This shaft takes up to 12.3 N m, in both directions, from a strain wave reducer's cup to a belt pulley that is pulled sideways with 860 N. From the cup's seating face: the cup has an 8 mm pilot bore through a boss 23 mm across and 2 mm thick, and eight screw holes for M3 on a 15 mm circle; a 20 x 32 x 7 bearing lies from 4 to 11 mm; the pulley, with a 10 mm bore and a 3 mm keyway, fills 11 to 41.5 mm, its belt centred at 26.5 mm; and a 10 x 19 x 5 bearing ends at 46.5 mm. The pulley must be held without end play between the inner rings, and two shafts are needed a year.

The pulley's bore limits the shaft to 10 mm, so strength comes from the steel: 42CrMo4, turned, then milled and drilled. Reckoned on 8.2 mm, the depth left at the keyseat, torsion is 113 MPa. Bending between the bearings is 7.8 N m, or 144 MPa. Together they make about 240 MPa, well below the yield of some 650 MPa.

A 4 mm flange, 23 mm across, has a short pilot for the cup. The eight M3 threads run 6 mm deep, through the flange and on into the bearing seat's thicker body. The flange's back locates the larger bearing, whose seat is 0.01 mm tight. That seat ends 0.2 mm short of the ring's face, so the pulley bears on the ring.

At the tail the shaft stops 0.3 mm inside the small bearing. An M4 thread there draws a washer against the ring and clamps the stack. The keyseat is 22 mm long and 1.8 mm deep.

The model, in build123d:

```python
"""Output shaft."""

from collections import namedtuple
from math import cos, dist, radians, sin
from build123d import *

FAR_PANEL_Y = 46.5
CUP_END, CUP_PCD, CUP_SCREWS, CUP_PILOT = 0, 15, 8, 8  # class 12.9: 8 x 4 kN hold 36 N m, three times the peak
BELL_BEARING_Y = 4
PINION_BORE = 10
PINION_KEY = 3
OUTPUT_KEY = (26, 22)
PITCH = {2: 0.4, 2.5: 0.45, 3: 0.5, 4: 0.7, 5: 0.8, 6: 1, 8: 1.25}
GRIP = 0.01
FAR = (0, 1, 0)
NEAR = (0, -1, 0)
ON_FLOOR = (Align.CENTER, Align.CENTER, Align.MIN)
Bore = namedtuple("Bore", "kind at along d depth through")  # kind: drill, ream, tap, spot (flat floor) or sink


def tapped(at, along, d, depth, through=False):
    return Bore("tap", at, along, d, depth, through)


def core_depth(hole):
    """How deep the drill goes under a blind thread or a blind reamed seat."""
    return hole.depth + (0 if hole.through else 2.5 * PITCH[hole.d] if hole.kind == "tap" else 1 if hole.kind == "ream" else 0)


def facing(at, way):
    """A place at a point, with its z along a direction."""
    return Location(Plane(at, z_dir=way))


def cut_holes(holes):
    """Cuts a hole table out of the part being built."""
    for hole in holes:
        with Locations(facing(hole.at, hole.along)):
            if hole.kind == "sink":
                Cone(hole.d / 2, 0, hole.depth, align=ON_FLOOR, mode=Mode.SUBTRACT)
            else:
                Cylinder(hole.d / 2, hole.depth, align=ON_FLOOR, mode=Mode.SUBTRACT)
            if core_depth(hole) > hole.depth:
                core = hole.d - (PITCH[hole.d] if hole.kind == "tap" else 0.2)
                Cylinder(core / 2, core_depth(hole), align=ON_FLOOR, mode=Mode.SUBTRACT)


def polar(r, angle):
    return r * cos(radians(angle)), r * sin(radians(angle))


def bolt_circle(d, count, start=0):
    return [polar(d / 2, start + 360 * k / count) for k in range(count)]


def broken(corners):
    """The points of an outline. A corner with a third number is chamfered by that much."""
    points = []
    for before, corner, after in zip(corners[-1:] + corners, corners, corners[1:] + corners[:1]):
        if len(corner) == 2:
            points.append(corner)
        else:
            for other in (before, after):
                part = corner[2] / dist(corner[:2], other[:2])
                points.append(tuple(a + (b - a) * part for a, b in zip(corner[:2], other[:2])))
    return points


def outline(corners, plane=Plane.XY):
    """A face with straight sides. On Plane.XY, corners (radius, y) give the half section of a piece turned about Y."""
    return plane * Face(Wire.make_polygon(broken(list(corners))))


def keyseat(shaft_d, key, deep, middle, length):
    """The floor of a round-ended keyseat on the -X side of a shaft."""
    with BuildSketch(Plane.YZ.offset(deep - shaft_d / 2)) as floor:
        with Locations((middle, 0)):
            SlotOverall(length, key)
    return floor.sketch


TAIL_Y = FAR_PANEL_Y
CUP_PLACES = bolt_circle(CUP_PCD, CUP_SCREWS)
OUTPUT_SHAFT = [(0, CUP_END - 1.8), (CUP_PILOT / 2 - 0.01, CUP_END - 1.8, 0.3), (CUP_PILOT / 2 - 0.01, CUP_END), (11.5, CUP_END, 0.3), (11.5, BELL_BEARING_Y), ((20 + GRIP) / 2, BELL_BEARING_Y),
                ((20 + GRIP) / 2, BELL_BEARING_Y + 6.8, 0.5), (PINION_BORE / 2, BELL_BEARING_Y + 6.8), (PINION_BORE / 2, TAIL_Y - 0.3, 0.5), (0, TAIL_Y - 0.3)]
OUTPUT_SHAFT_HOLES = [tapped((u, CUP_END, w), FAR, 3, 6) for u, w in CUP_PLACES]
TAIL_HOLE = tapped((0, TAIL_Y - 0.3, 0), NEAR, 4, 8.5)
PINION_KEY_DEEP = 1.8

with BuildPart() as shaft:
    revolve(outline(OUTPUT_SHAFT), Axis.Y)
    extrude(keyseat(PINION_BORE, PINION_KEY, PINION_KEY_DEEP, *OUTPUT_KEY), amount=-PINION_KEY, mode=Mode.SUBTRACT)
    cut_holes([*OUTPUT_SHAFT_HOLES, TAIL_HOLE])

result = shaft.part
```
